This compound gear takes the drive from a nylon worm and passes it down to a nylon wheel, running greased at 284 rpm on a fixed 2 mm steel pin. With z 0 at the worm's axis, the worm is single-start, module 0.5, 7 mm in pitch diameter and 11.5 mm from the pin, and one turn of the gear takes 32 of the worm; the driven wheel has 29 teeth of module 0.5, shifted by −0.3, at z −3.7 to −1.9 and 10.75 mm away, and above it stands that wheel's own 3.6 mm hub. The gear is held between a 3.6 mm collar at z −6.0 and a 4.0 mm boss at z 1.3, meets about 2 N from the worm and 3.5 N from the wheel, and is needed 100,000 times a year.

The ratio asks for 32 teeth, and the 10.75 mm centres leave 14 for the pinion. Fourteen teeth would be undercut, so they are shifted by +0.3, which matches the wheel's −0.3.

The 32-tooth wheel is 2.2 mm thick and centred on the worm's axis. Its underside stays 0.8 mm over the driven wheel, and its tips pass that wheel's hub by 10.75 − 8.5 − 1.8 = 0.45 mm. Straight teeth meet the 4.1° worm near a point, which is enough for 2 N and lets the mould pull straight.

Acetal slides well on nylon and steel. Recesses in both faces thin the wheel to a 1.2 mm web, so it cools evenly and stays round. A round hub carries the bore on below the pinion to 7.0 mm. With 0.2 mm of play, the rim then rocks by about 0.24 mm. Three pin gates sit in wells on the top face, outside the ring that rubs on the boss.

The model, in build123d:

```python
"""Worm wheel."""

import math
from build123d import *

def polar(centre, radius, angle):
    return (centre[0] + radius * math.cos(math.radians(angle)), centre[1] + radius * math.sin(math.radians(angle)))


MODULE = 0.5
PRESSURE_ANGLE = 20
THINNING = 0.05  # off each tooth: 0.1 of backlash in a mesh
SHIFT = 0.3  # plus on this pinion, minus on the wheel that it drives
WORM_WHEEL_TEETH, FIRST_PINION_TEETH = 32, 14
HALF = 8  # height of each half of the gearbox's case, from the worm's axis
PLATE = 1.2
INSIDE = HALF - PLATE
DRAFT = 1
LEAD_IN, BORE_LEAD_IN = 0.3, 0.2
PIN_D = 2
RUN = 0.2
GAP = 0.8  # between wheels that pass over each other: 0.3 of end float, about 0.4 of rocking on the pins, and the rest for the moulds
FACE = 1.8
LOW = -INSIDE + 0.5
THIRD_WHEEL_Z = (LOW, LOW + FACE)
SECOND_WHEEL_Z = (THIRD_WHEEL_Z[1] + GAP, THIRD_WHEEL_Z[1] + GAP + FACE)
WORM_WHEEL_Z = (SECOND_WHEEL_Z[1] + GAP, -SECOND_WHEEL_Z[1] - GAP)
FIRST_PINION_Z = (THIRD_WHEEL_Z[1], WORM_WHEEL_Z[0])
FIRST_HUB_FOOT = -5.9
HUB_D = 4
WEB, RIM = 1.2, 1.2
RECESS_R = 0.3  # in the corners of recesses and pockets
WORM_WHEEL_HUB_R = 4.6
GATE_D, WELL_D, WELL_DEPTH, PIP_H = 0.6, 1.5, 0.3, 0.2
WORM_WHEEL_GATES = (3.4, 3, 0, WORM_WHEEL_Z[1], 1)  # radius, number, first angle, height of the face, and the way that it looks


def turned(profile, at=(0, 0), eased=(), radius=0.0):
    """A solid of revolution about an upright axis, from (radius, height) corners; the eased ones are rounded."""
    with BuildPart() as solid:
        with BuildSketch(Plane.XZ) as section:
            Polygon(*profile, align=None)
            for corner in eased:
                fillet(section.vertices().sort_by_distance((*corner, 0))[0], radius)
        revolve(axis=Axis.Z)
    return Pos(*at) * solid.part


def taper(length, angle=DRAFT):
    return abs(length) * math.tan(math.radians(angle))


def pillar(at, d, start, end, angle=DRAFT):
    """A round boss or core pin, d across at height start and narrowing toward end."""
    return turned([(0, start), (d / 2, start), (d / 2 - taper(end - start, angle), end), (0, end)], at)


def bore(at, d, mouth, end, lead=LEAD_IN, angle=0):
    """A pin hole with a lead-in at its mouth; it is d across at its far end."""
    step, throat = math.copysign(lead, end - mouth), d / 2 + taper(end - mouth, angle)
    return turned([(0, mouth), (throat + lead, mouth), (throat, mouth + step), (d / 2, end), (0, end)], at)


def ring(inner, outer, start, end):
    """A ring-shaped recess, or a round one if inner is 0, that narrows from its mouth at start to a floor with rounded corners."""
    lean = taper(end - start)
    floor = [(outer - lean, end), (inner + lean if inner else 0, end)]
    return turned([(inner, start), (outer, start), *floor], eased=floor if inner else floor[:1], radius=RECESS_R)


def root_radius(teeth, shift=0.0, module=MODULE):
    return module * (teeth / 2 - 1.25 + shift)


def gear_outline(teeth, shift=0.0, module=MODULE, thinning=THINNING):
    """Involute teeth with full round roots; one tooth points along +x."""
    angle = math.radians(PRESSURE_ANGLE)
    pitch = module * teeth / 2
    base, tip = pitch * math.cos(angle), pitch + module * (1 + shift)
    foot = max(base, pitch + module * (shift - 0.9))
    thickness = module * (math.pi / 2 + 2 * shift * math.tan(angle)) - thinning

    def flank(radius, side, middle):
        roll = math.acos(base / radius)
        half = thickness / (2 * pitch) + math.tan(angle) - angle - math.tan(roll) + roll
        return polar((0, 0), radius, middle + side * math.degrees(half))

    step, radii = 360 / teeth, (foot, (foot + tip) / 2, tip)
    with BuildSketch() as outline:
        with BuildLine():
            for k in range(teeth):
                middle = k * step
                ThreePointArc(*[flank(r, -1, middle) for r in radii])
                Line(flank(tip, -1, middle), flank(tip, 1, middle))
                ThreePointArc(*[flank(r, 1, middle) for r in reversed(radii)])
                ThreePointArc(flank(foot, 1, middle), polar((0, 0), root_radius(teeth, shift, module), middle + step / 2), flank(foot, -1, middle + step))
        make_face()
    return outline.sketch


def toothed(heights, teeth, shift=0.0, module=MODULE, thinning=THINNING):
    with BuildPart() as wheel:
        extrude(gear_outline(teeth, shift, module, thinning), heights[1] - heights[0], dir=(0, 0, 1))
    return Pos(0, 0, heights[0]) * wheel.part


def running_bore(d, foot, top):
    """A gear's bore; the lead-in at its foot finds the pin."""
    return bore((0, 0), d + RUN, foot, top, BORE_LEAD_IN)


def gate_places(gates):
    radius, count, first = gates[:3]
    return [polar((0, 0), radius, first + k * 360 / count) for k in range(count)]


def gate_wells(gates):
    """The wells of a gear's pin gates, each round the pip that its gate leaves."""
    face, way = gates[3:]
    floor, pip = face - way * WELL_DEPTH, face - way * (WELL_DEPTH - PIP_H)
    profile = [(0, face), (WELL_D / 2, face), (WELL_D / 2 - WELL_DEPTH / 2, floor), (GATE_D / 2 + PIP_H / 2, floor), (GATE_D / 2, pip), (0, pip)]
    return [turned(profile, at) for at in gate_places(gates)]


foot, top = WORM_WHEEL_Z
with BuildPart() as gear:
    add(toothed(WORM_WHEEL_Z, WORM_WHEEL_TEETH))
    for face, floor in ((top, WEB / 2), (foot, -WEB / 2)):
        add(ring(WORM_WHEEL_HUB_R, root_radius(WORM_WHEEL_TEETH) - RIM, face, floor), mode=Mode.SUBTRACT)
    add(toothed(FIRST_PINION_Z, FIRST_PINION_TEETH, SHIFT))
    add(pillar((0, 0), HUB_D, FIRST_PINION_Z[0], FIRST_HUB_FOOT))
    add(running_bore(PIN_D, FIRST_HUB_FOOT, top), mode=Mode.SUBTRACT)
    add(gate_wells(WORM_WHEEL_GATES), mode=Mode.SUBTRACT)

result = gear.part
```
